A welded oil tank has a stiff tray below, a stiff collar above, and only thin sheet between. We need an upright for each inside corner to tie them together when the tank is lifted.

Take the floor as zero height, and the vertical line where the collar's two inner faces meet as the corner. The collar runs from 1,062 to 1,132 mm up, with a weld seam round its top inside edge. The tray's end plate is flush with the collar's end face and 82 mm high. The tray's long side stands 10 mm further out than the collar, and bends into the floor at 10 mm inside radius.

Behind the long side, an oil passage reaches from the corner line to 72 mm along that side. Leave at least 15 mm of that width open.

Worst load: 10.75 kN of tension, with a factor of 1.5 against yield. Hot oil all round. We need 1,200 a year.

An equal angle fits the corner and gives a flat face to weld against each collar bar. I take 50 × 50 × 5 mm in S235, sawn square at both ends, with no other work.

Its area is 50 × 5 + 45 × 5 = 475 mm², so 10.75 kN gives 23 MPa. An angle welded by its outer faces also bends. With the whole pull at the heel, 20.3 mm from the section's centre, that adds 10,750 × 20.3 / 2,260 = 97 MPa. Together that is 120 MPa, against 157 allowed.

The 50 mm leg leaves 22 mm of the oil passage open. With its heel on the collar's corner line, the post stands where the tray's bend has just run out into flat floor, so the end needs no notch or radius.

Length is 1,124 mm. The post overlaps the collar by 62 mm and stops 8 mm below its top edge, clear of the seam there.

CAD program (build123d, mm):

```python
"""Corner post."""

from build123d import *

PLATE = 8  # for 0.3 bar above the oil's head
BASE_H = 140
TRAY_H = 90
FLOOR_Z = BASE_H + PLATE
FIN_H = 1000
LAP = 10  # the fins' ends lie on tray and collar, and the seam ties each straight to them
FIN_BOTTOM = BASE_H + TRAY_H - LAP
FIN_TOP = FIN_BOTTOM + FIN_H
COLLAR_H = 70
RIM_Z = FIN_TOP - LAP + COLLAR_H
POST_LEG, POST_WALL, POST_DROP = 50, 5, 8
POST_L = RIM_Z - POST_DROP - FLOOR_Z  # the posts stand on the floor

with BuildPart() as post:
    with BuildSketch():
        Rectangle(POST_LEG, POST_WALL, align=Align.MIN)
        Rectangle(POST_WALL, POST_LEG, align=Align.MIN)
    extrude(amount=POST_L)

result = post.part
```
